This part hangs from a delivery robot's frame and carries a rear wheel's swing arm on its outer face. Heights are from the arm's pivot axis. Overhead is a 25 mm square cross tube, its underside at 122 mm. A belly pan's end wall stands 17.5 mm ahead of the axis and runs the part's full height. A 25 mm tie tube meets the inner face, centred at 29.5 mm. The arm's pin has an M12 shank, 45 mm long with washer and locknut (17 mm together), and a 30 mm collar that must seat fully. A 10 mm spring pin, 45 mm long, limits the arm; it stands 32 mm above the axis and must project 25 mm outward. On the inner side a castor frame pivots on an M8 shoulder screw, 72 mm above the axis, with 13 mm of thread. The worst knock is 1,150 N upward at the wheel, 71 mm outboard of the outer face. Wet, salty roads. We build 100 a year.

The knock bends this part sideways, and three fixings need depth of metal, so I use solid bar rather than tube: 35 × 25 mm flat bar in 6061-T6, sawn to 137 mm. It ends 15 mm below the pivot, just enough for the 30 mm collar to seat fully.

Taken at the inner face, the moment is 1,150 N × (71 + 25) mm = 110 N m. At the M12 hole the section has (35 − 12) × 25² / 6 = 2,396 mm³, so it sees 46 MPa. That suits 6061 even beside a weld. The front face lies flat on the pan's wall, so a weld there can lead the moment into the pan.

25 mm of bar, with washer and nut, uses 42 of the shank's 45 mm. The stop pin's hole is 20 mm deep: it leaves 25 mm of pin standing out and a 5 mm floor behind. The castor pivot's M8 thread runs right through. Pivot and pin holes are finished after welding, since the heat would pull them out of line.

The model, in CadQuery:

```python
"""Rear leg. Carries the castor bridge's pivot too.

The origin lies on the arm's pivot axis, in the outer face; x points up, and z outward.
"""

import cadquery as cq

WAIST_Z = 240
SKIRT_WALL = 3
TYRE_D = 176
AXLE_Z = TYRE_D / 2
LEAD_IN = 0.5
TUBE = 25
SHEET = 2
DECK_Z = WAIST_Z - SKIRT_WALL  # top of the deck
FRAME_TOP = DECK_Z - SHEET
FRAME_FOOT = FRAME_TOP - TUBE
LEG_W, LEG_FOOT = 35, 73
PIN_M = 12
STOP_R = 32
STOP_D = 10
STOP_DEEP = 20
BRIDGE_PIVOT_Z = 160
BRIDGE_PIVOT = [(BRIDGE_PIVOT_Z - AXLE_Z, 0)]
BRIDGE_M = 8


def make_leg():
    """A solid bar that hangs from a cross tube and carries a swing arm's pin on its outer face."""
    return (
        cq.Workplane("XY", origin=(LEG_FOOT - AXLE_Z, 0, -TUBE))
        .box(FRAME_FOOT - LEG_FOOT, LEG_W, TUBE, centered=(False, True, False))
        .faces(">Z")
        .workplane(origin=(0, 0, 0))
        .pushPoints([(0, 0)])
        .cskHole(PIN_M, PIN_M + 2 * LEAD_IN, 90)
        .pushPoints([(STOP_R, 0)])
        .cskHole(STOP_D, STOP_D + 2 * LEAD_IN, 90, depth=STOP_DEEP)
    )


leg = (
    make_leg()
    .faces(">Z")
    .workplane(origin=(0, 0, 0))
    .pushPoints(BRIDGE_PIVOT)
    .hole(BRIDGE_M)
)

result = leg
```
